Plate on which a 96 kg vacuum pump stands, rolls and docks to a tool, where it also carries a 32 kg valve. 500 a year. Positions are x, y in mm from the pump's axis.

- Pump: flat base 350 mm across; four M12 bolts from below at (±41.4, ±154.5), long enough for 5 mm of plate.
- Tool frame: 20 mm holes at x = -250, y = -148, -60, 60 and 180.
- Locating stud on top at (-209, -62), held by an M8 screw from below.
- Left castors at (-179, -133) and (-179, 183): four M6 screws each from below, 52 × 56 mm apart, reaching 7.5 mm in.
- Right castors at (143, -133) and (143, 183): M10 stems with nuts on top.
- If the rotor seizes, each M12 bolt pushes sideways with 30 kN for 10 ms; the pump must not break loose.
- Clean-room floor, wiped down often.

Everything here is holes in one plane, so a laser-cut plate of S235 does the job without welding. It measures 450 × 390 mm and is 10 mm thick, which gives the M6 castor screws full threads in the plate itself. Powder coating, with the threads masked, makes it easy to wipe.

The outline follows the holes: 18 mm beyond the centres of the frame holes on the left, and past the castor holes on the other sides.

Two milled rebates, 5 mm deep, seat the heads of the M12 bolts and leave the 5 mm of plate that these bolts are meant for. This is the weak place in a seizure: 30 kN on 12 × 5 mm is 500 MPa, so the holes will stretch. I expect them not to tear, but a test must show it.

The M10 stems pass 10.5 mm holes and the stud's screw an 8.5 mm hole. There is also a third, small rebate at the front edge and a spare M6 thread.

CAD program (CadQuery, mm):

```python
"""Carrier plate."""

from math import cos, radians, sin
import cadquery as cq

BOLT_R = 160
PLATE_X = (-268, 182)
PLATE_Y = (-170, 220)
PLATE_T = 10
PLATE_CORNER = 5
FRAME_HOLES, FRAME_HOLE_D = [(-250, y) for y in (-148, -60, 60, 180)], 20
STUD_AT = (-209, -62)
CASTOR_X, CASTOR_Y, CASTOR_HOLES = (-179, 143), (-133, 183), (52, 56)
LEFT_CASTORS, RIGHT_CASTORS = ([(x, y) for y in CASTOR_Y] for x in CASTOR_X)
REBATE_H, REBATE_R = 5, 7
REBATES = [((0, -170), 156, 60), ((140, -170), 24, 40), ((0, 155), 120, 30)]  # middle and sides


def polar(r, angle):
    return r * cos(radians(angle)), r * sin(radians(angle))


def corners(w, h, centre=(0, 0)):
    return [(centre[0] + i * w / 2, centre[1] + j * h / 2) for i, j in ((-1, -1), (1, -1), (1, 1), (-1, 1))]


MOUNT_HOLES = [polar(BOLT_R, a) for a in (255, 285, 75, 105)]
# threads stand at their major diameter
CASTOR_TAPS = [p for c in LEFT_CASTORS for p in corners(*CASTOR_HOLES, c)]
SPARE_TAP = (170, -136)
PLATE_HOLES = [
    (FRAME_HOLE_D, FRAME_HOLES),
    (10.5, RIGHT_CASTORS),
    (13.5, MOUNT_HOLES),
    (6, CASTOR_TAPS + [SPARE_TAP]),
    (8.5, [STUD_AT]),
]

plate = (
    cq.Workplane("XY", origin=(PLATE_X[0], PLATE_Y[0], -PLATE_T))
    .box(PLATE_X[1] - PLATE_X[0], PLATE_Y[1] - PLATE_Y[0], PLATE_T, centered=False)
    .edges("|Z")
    .fillet(PLATE_CORNER)
)

for d, places in PLATE_HOLES:
    plate = plate.faces(">Z").workplane(origin=(0, 0, 0)).pushPoints(places).hole(d)

for middle, w, h in REBATES:
    rebate = (
        cq.Workplane("XY", origin=(*middle, -PLATE_T))
        .rect(w, h)
        .extrude(REBATE_H)
        .edges("|Z")
        .fillet(REBATE_R)
    )
    plate = plate.cut(rebate)

result = plate
```
